A silicone cap needs a threaded port for the hollow stem that carries it. Design that port; the cap will be moulded round it.

Take the stem's shoulder as datum and measure downward. The nose is M10 × 1 and ends at 10 mm in a flat face 8.8 mm across, with a 4.2 mm air bore. Its thread starts at 2.5 mm. Above your part lies a rubber lip, 3 mm thick when free, which must be squeezed to exactly 2.5 mm however hard the user tightens. The usual torque is 1 N m, and the port must not turn or pull out of the rubber.

Keep within 20 mm across, and end no lower than 14 mm. Air must pass through to the chamber below. 5,000 a year.

The squeeze must not depend on the user's hand, so the nose stops on metal. The insert's top lies 2.5 mm below the shoulder and its floor at 10 mm, which makes it 7.5 mm deep inside and 9 mm long with a 1.5 mm floor.

At 1 N m the nose presses with about 1 / (0.2 × 0.010) = 500 N on a ring from 5 to 8.8 mm across: 12 MPa, easy for brass. The 5 mm hole in the floor is wider than the stem's air bore.

The nose must run through the whole thread to reach the floor, and a tap's tapered lead would block it. The thread is therefore cut with a single point into a relief 10.3 mm across and 2 mm long.

It is turned from C360 hexagon bar. The bar's own flats remain as a flange, 16 mm across and 2 mm thick, which keys the insert against turning and pulling out. The brass stays bare for the primer.

The part in OpenSCAD (millimetres):

```openscad
// Thread insert. Carries the M10 x 1 port under the silicone mouth. The stem's nose tightens on its floor, metal on metal.
// Origin on the axis in its underside, 11.5 mm below the stem's shoulder; Z points up to the shoulder.

$fn = 96;

LIP_T = 3;
LIP_SQUEEZE = 0.5;  // the lip seals on the stem's shoulder once the nose is seated in the insert
NOSE_D = 10;
INSERT_D = 13;
FLOOR_T = 1.5;  // the seat that the stem's nose is tightened against
FLOOR_BORE = 5;
RELIEF_D = 10.3;  // the thread is cut with a single point, at full depth into this relief above the seat
RELIEF_L = 2;
FLANGE_AF = 16;  // keys it against turning and pulling out
FLANGE_Z = 5;
FLANGE_T = 2;
NOSE_L = 10;
BREAK = 0.3;
INSERT_L = FLOOR_T + NOSE_L - (LIP_T - LIP_SQUEEZE);
eps = 0.01;

// Radius over the corners of a hexagon.
function corners(af) = af / 2 / cos(30);

module insert_outline() {
    r = INSERT_D / 2;
    polygon([[0, 0], [r - BREAK, 0], [r, BREAK],
             [r, INSERT_L - BREAK], [r - BREAK, INSERT_L], [0, INSERT_L]]);
}

module insert_blank() {
    rotate_extrude() insert_outline();
    translate([0, 0, FLANGE_Z])
        cylinder(r = corners(FLANGE_AF), h = FLANGE_T, $fn = 6);
}

module insert() {
    difference() {
        insert_blank();
        translate([0, 0, -eps])
            cylinder(d = FLOOR_BORE, h = INSERT_L + 2 * eps);
        translate([0, 0, FLOOR_T])
            cylinder(d = NOSE_D, h = INSERT_L - FLOOR_T + eps);
        translate([0, 0, FLOOR_T])
            cylinder(d = RELIEF_D, h = RELIEF_L);
    }
}

insert();
```
